- Joins a prosthetic hand to the hub of a bought quick-disconnect wrist.
- Datum: the wrist axis; y toward the little finger, z out of the palm.
- Hub side: 12 mm pilot, 1.5 mm long; four M3 × 20 screws on an 18 mm circle at 45 degrees, reaching 4 mm into this part. A cage 32 mm across turns 0.06 mm off this face.
- Hand side: five M3 screws on a 32 mm circle at 10, -32, -88, 130 and 220 degrees from y. Two frames are located by 2 mm dowels at (16.2, -3.2), (-2.8, -10) and (-10, -1), (-8.8, 17.7).
- A 7 mm grommet with wires passes the axis. A 2.5 mm hexagon key must reach a screw at (-18, 3).
- Outside diameter 45 mm.
- Loads: 4 Nm of twist, and about 4 Nm of bending from loaded fingertips.
- Yearly need: 250.

The turning cage decides how the hand is screwed on. It runs 0.06 mm off the face and overlaps the 32 mm screw circle, so the five M3 screws are countersunk and their heads lie below the surface.

The plate is 4.5 mm thick. That takes the countersinks and gives the hub's screws 4 mm of thread, which is why I choose stainless 303 over aluminium. It is turned and blackened. The hub's face and the 12.03 mm pilot seat are cut in one holding, so they are square to each other.

Four dowel holes are reamed to 1.98 mm for a press fit. At worst one frame takes all 4 Nm on its own two dowels. In the closer pair, 18.7 mm apart, each then carries 4,000 / 18.7 mm = 214 N, about 27 MPa on the hole, which is little for stainless 303. The screws then only clamp and take the bending. A 3.4 mm hole passes the hexagon key.

CAD program (CadQuery, mm):

```python
"""Wrist plate. x runs along the wrist axis toward the hub, from the hand's face at -2 to the hub's at 2.5; y is the brief's reversed, away from the little finger."""

import math
import cadquery as cq

THUMB_AXIS = (-18, 3)  # the hand's y, z
PRESS = 0.02
RUN = 0.03
WRIST_FACE = 2
KEY_WAY_D = 3.4
PLATE_D, PLATE_BACK, LEAD_BORE = 45, 2.5, 7
BOLT_R, CHASSIS_BOLTS, FOOT_BOLTS = 16, (10, -32, -88), (130, 220)
WRIST_DOWEL_D, CHASSIS_DOWELS, FOOT_DOWELS = 2, [(16.2, -3.2), (-2.8, -10)], [(-10, -1), (-8.8, 17.7)]  # the hand's y, z
HUB_PILOT = (12, 1.5)
HUB_BOLT_R = 9


def polar(r, angle, centre=(0, 0)):
    return centre[0] + r * math.cos(math.radians(angle)), centre[1] + r * math.sin(math.radians(angle))


HUB_BOLTS = [polar(HUB_BOLT_R, 45 + 90 * k) for k in range(4)]
PLATE_DOWELS = [(-y, z) for y, z in CHASSIS_DOWELS + FOOT_DOWELS]
PLATE_SCREWS = [polar(BOLT_R, 180 - a) for a in CHASSIS_BOLTS + FOOT_BOLTS]

PLATE_OUTSIDE = [(PLATE_BACK, PLATE_D / 2 - 0.8), (PLATE_BACK - 0.8, PLATE_D / 2), (-WRIST_FACE, PLATE_D / 2)]
PILOT_R, PILOT_FLOOR = (HUB_PILOT[0] + RUN) / 2, PLATE_BACK - HUB_PILOT[1] - 0.3
PLATE_SEAT = [(PLATE_BACK, PILOT_R + 0.3), (PLATE_BACK - 0.3, PILOT_R), (PILOT_FLOOR, PILOT_R), (PILOT_FLOOR, LEAD_BORE / 2)]

hub_side = cq.Workplane("YZ", origin=(PLATE_BACK, 0, 0))
hand_side = cq.Workplane("ZY", origin=(-WRIST_FACE, 0, 0))  # local x is z, local y is y

plate = (
    cq.Workplane("XY")
    .polyline([*PLATE_OUTSIDE, (-WRIST_FACE, LEAD_BORE / 2), *PLATE_SEAT[::-1]])
    .close()
    .revolve(360, (0, 0, 0), (1, 0, 0))
)
plate = plate.copyWorkplane(hub_side).pushPoints(PLATE_SCREWS).cskHole(3.4, 6.9, 90)
plate = plate.copyWorkplane(hub_side).pushPoints(HUB_BOLTS).hole(3)
plate = plate.copyWorkplane(hub_side).pushPoints([(-THUMB_AXIS[0], THUMB_AXIS[1])]).hole(KEY_WAY_D)
plate = (
    plate.copyWorkplane(hand_side)
    .pushPoints([(z, y) for y, z in PLATE_DOWELS])
    .cskHole(WRIST_DOWEL_D - PRESS, 2.6, 90)
)

result = plate
```
